On the right of a welding robot's forearm a belt drive runs in a recess; this part shuts out spatter and dust, comes off for belt changes, and is needed 300 times a year. From the wrist's bending axis, X forward and Z up, the recess's flat rim follows tangents round circles (X, Z, radius) of (0, 0, 54), (−315, 35, 62), (−410, 56, 30), (−412, −10, 28) and (−355, 0, 38), then a hollow curve of 160 mm round (−185, −166), with M4 threads at (12, −44), (23, 40), (−130, 64.5), (−240, 3), (−370, −30), (−360, 84.5) and (−432, 34). The drive stands 15.5 mm out of the rim; the rim lies 72 mm from the arm's middle, and the arm must pass a 220 mm gap.

The depth follows from the drive: 15.5 mm of pulley, 2.5 mm of air and a 4 mm wall make 22 mm. The cover then ends 94 mm from the arm's middle, 16 mm inside the edge of the gap.

The outline is curved and the shell domed. At 300 a year a sand-casting pattern is cheap beside press tools, so I cast it in A356 and machine only the joint face and the screw holes with their seats.

The sides lean inward for draft, then round over by 21 mm toward the top, so the arm slides off an upright instead of hooking on it.

Seven bosses, 12 mm thick at the joint, stand on the threads. Their counterbores go up to 14 mm deep, which leaves 8 mm under each head and keeps the heads out of the spatter's way.

The part in build123d (millimetres):

```python
"""Right cover, where it sits on the arm: the origin is on the arm's middle line, 650 mm behind the wrist's bending axis, with X forward, Y to the left and Z up."""

import math
from collections import namedtuple
from functools import cache
from build123d import *

FOREARM_LENGTH = 650  # from the origin forward to the wrist's bending axis
PITCH = {3: 0.5, 4: 0.7, 5: 0.8, 6: 1, 8: 1.25, 10: 1.5, 12: 1.75, 16: 2, 25: 1.5, 36: 4}
TAP_DRILL = {3: 2.5, 4: 3.3, 5: 4.2, 6: 5, 8: 6.8, 10: 8.5, 12: 10.2, 25: 23.5, 36: 32}
CLEARANCE = {3: 3.4, 4: 4.5, 5: 5.5, 6: 6.6, 8: 9, 10: 11, 16: 18}
COUNTERBORE = {3: 6.5, 4: 8, 5: 10, 6: 11, 8: 15, 10: 18}
LEAD_IN = 0.5
STOCK = 3  # the facing cut starts 1 mm beyond this; the cover's joint face is cast with 2 mm to machine off
WAYS = {"+X": ((1, 0, 0), (0, 1, 0)), "-X": ((-1, 0, 0), (0, 1, 0)), "+Y": ((0, 1, 0), (1, 0, 0)), "-Y": ((0, -1, 0), (1, 0, 0)), "+Z": ((0, 0, 1), (1, 0, 0)), "-Z": ((0, 0, -1), (1, 0, 0))}


def at(x, y, z, way="+Z", spin=0):
    """A place whose own Z points that way."""
    return Plane((x, y, z), x_dir=WAYS[way][1], z_dir=WAYS[way][0]).location * Rot(0, 0, spin)


def on(axis, level, u, v, sign="+"):
    """A place on a level across an axis; u and v are the other two coordinates."""
    return at(*{"X": (level, u, v), "Y": (u, level, v), "Z": (u, v, level)}[axis], sign + axis)


def polar(r, angle, u=0, v=0):
    return u + r * math.cos(math.radians(angle)), v + r * math.sin(math.radians(angle))


def band(circles, grow=0):
    """The outline of a band laid anticlockwise round circles (u, v, r); a negative r is a hollow curve."""
    rounds = [(Vector(u, v), r + grow) for u, v, r in circles]
    if len(rounds) == 1:
        return Wire.make_circle(rounds[0][1], Plane(rounds[0][0]))
    runs = []
    for (a, ra), (b, rb) in zip(rounds, rounds[1:] + rounds[:1]):
        turn = math.atan2((b - a).Y, (b - a).X) - math.acos((ra - rb) / (b - a).length)
        out = Vector(math.cos(turn), math.sin(turn))
        runs.append((a + out * ra, b + out * rb))
    return Wire([edge for (p, q), (s, _) in zip(runs, runs[1:] + runs[:1]) for edge in (Edge.make_line(p, q), Edge.make_tangent_arc(q, (q - p).normalized(), s))])


def level(axis, height):
    return {"X": Plane.YZ.offset(height), "Y": Plane.XZ.offset(-height), "Z": Plane.XY.offset(height)}[axis]


def outline(axis, height, circles, grow=0):
    return level(axis, height) * Face(band(circles, grow))


def prism(axis, circles, start, end, grow=0):
    return Solid.extrude(outline(axis, start, circles, grow), Vector(WAYS["+" + axis][0]) * (end - start))


def tiers(axis, circles, *steps):
    """Sections for a loft: one outline at each (height, grow)."""
    return [outline(axis, height, circles, grow) for height, grow in steps]


def chamfered(profile):
    """A half section (r, z) with its outer corners broken; a third number sets that corner's chamfer."""
    points = [Vector(p[0], p[1]) for p in profile]
    sense = sum(a.cross(b).Z for a, b in zip(points, points[1:] + points[:1]))
    out = []
    for k, p in enumerate(points):
        back, ahead = points[k - 1] - p, points[(k + 1) % len(points)] - p
        size = profile[k][2] if len(profile[k]) > 2 else min(LEAD_IN, 0.3 * back.length, 0.3 * ahead.length)
        square = abs(back.normalized().dot(ahead.normalized())) < 0.1
        if size >= 0.2 and square and p.X > 0 and ahead.cross(back).Z * sense > 0:
            out += [p + back.normalized() * size, p + ahead.normalized() * size]
        else:
            out.append(p)
    return [(round(p.X, 4), round(p.Y, 4)) for p in out]


def half_section(profile, place=Location(), sharp=False):
    """The sketch that is revolved about the place's Z."""
    points = [p[:2] for p in profile] if sharp else chamfered(profile)
    return place * Face(Wire.make_polygon([(r, 0, z) for r, z in points]))


def round_body(profile, place=Location()):
    return place * Solid.revolve(half_section(profile, sharp=True), 360, Axis.Z)


Cut = namedtuple("Cut", "kind places size depth")


def pocket(axis, circles, top, floor, kind="pocket"):
    """A milled pocket or face, from the level top to the level floor."""
    sign = "+" if top > floor else "-"
    place = on(axis, top, 0, 0, sign)
    flat = [((place.inverse() * on(axis, top, u, v)).position, r) for u, v, r in circles]
    flat = [(round(p.X, 4), round(p.Y, 4), r) for p, r in flat]
    return Cut(kind, [place], flat if (sign == "+") != (axis == "Y") else flat[::-1], abs(top - floor))


def face(axis, circles, top, floor):
    return pocket(axis, circles, top, floor, "face")


def cutter(cut):
    r, deep = (0 if isinstance(cut.size, list) else cut.size / 2), -cut.depth
    if cut.kind in ("pocket", "face"):
        return prism("Z", cut.size, 0, deep)
    if cut.kind == "tap":  # the tap drill goes three pitches further
        core, end = TAP_DRILL[cut.size] / 2, deep - 3 * PITCH[cut.size]
        return round_body([(0, 0), (r, 0), (r, deep), (core, deep), (core, end), (0, end)])
    if cut.kind == "seat":
        return round_body([(0, 0), (r + LEAD_IN, 0), (r, -LEAD_IN), (r, deep), (0, deep)])
    return round_body([(0, 0), (r, 0), (r, deep), (0, deep)])


def machine(cuts):
    """Takes the cuts out of the part that is being built."""
    for cut in cuts:
        shape = cutter(cut)
        add([place * shape for place in cut.places], mode=Mode.SUBTRACT)


class Bolts:
    """A set of socket screws. Each place lies on the joint face, with Z toward the head; grip is what the head, or its washer, clamps."""

    def __init__(self, places, m, length, grip, washer=(0, 0, 0)):
        self.places, self.m, self.length, self.grip, self.washer = places, m, length, grip, washer
        self.seats = [p * Pos(0, 0, grip) for p in places]
        self.heads = [p * Pos(0, 0, washer[2]) for p in self.seats]

    def tapped(self, through=0):
        return Cut("tap through", self.places, self.m, through) if through else Cut("tap", self.places, self.m, math.ceil(self.length - self.grip - self.washer[2]) + math.ceil(1.5 * PITCH[self.m]))

    def clear(self):
        return Cut("drill", self.seats, CLEARANCE[self.m], self.grip)

    def sunk(self, depth):
        return Cut("spot", [p * Pos(0, 0, depth) for p in self.heads], COUNTERBORE[self.m], depth)


NOSE = (FOREARM_LENGTH, 0)
CHEEK = (55, 72)
COVER_LINE = [(*NOSE, 54), (335, 35, 62), (240, 56, 30), (238, -10, 28), (295, 0, 38), (465, -166, -160)]
COVER_Y, COVER_WALL = 94, 4
COVER_HOLES = [polar(46, -75, *NOSE), polar(46, 60, *NOSE), (520, 64.5), (410, 3), (280, -30), (290, 84.5), (218, 34)]
COVER_BOLTS = {side: Bolts([at(x, side * CHEEK[1], z, "+Y" if side > 0 else "-Y") for x, z in COVER_HOLES], 4, 16, 8) for side in (1, -1)}


def cover_cuts(side):
    bolts = COVER_BOLTS[side]
    return [face("Y", [(u, v, r + 24) for u, v, r in COVER_LINE[:4]], side * (CHEEK[1] - STOCK - 1), side * CHEEK[1]), bolts.sunk(COVER_Y - CHEEK[1] - bolts.grip), bolts.clear()]


@cache
def cover_skin(side):
    with BuildPart() as part:
        loft(tiers("Y", COVER_LINE, *((side * y, grow) for y, grow in ((CHEEK[1] - 2, 0.1), (80, -0.5), (85, -3), (92, -13), (COVER_Y, -21)))), ruled=True)
    return part.part


@cache
def cover_rooms(side):
    with BuildPart() as part:
        loft(tiers("Y", COVER_LINE, *((side * y, grow) for y, grow in ((CHEEK[1] - 3, -4.3), (79, -4.8), (82, -6.5), (88, -14.5), (COVER_Y - COVER_WALL, -22)))), ruled=True)
        for place in COVER_BOLTS[side].places:
            add(round_body([(0, -4), (6, -4), (7, 22), (0, 22)], place), mode=Mode.SUBTRACT)  # screw boss
    return [part.part]


skin = cover_skin(-1)
rooms = cover_rooms(-1)
cuts = cover_cuts(-1)

with BuildPart() as part:
    add(skin)
    for room in rooms:
        add(room, mode=Mode.SUBTRACT)
    machine(cuts)

result = part.part
```
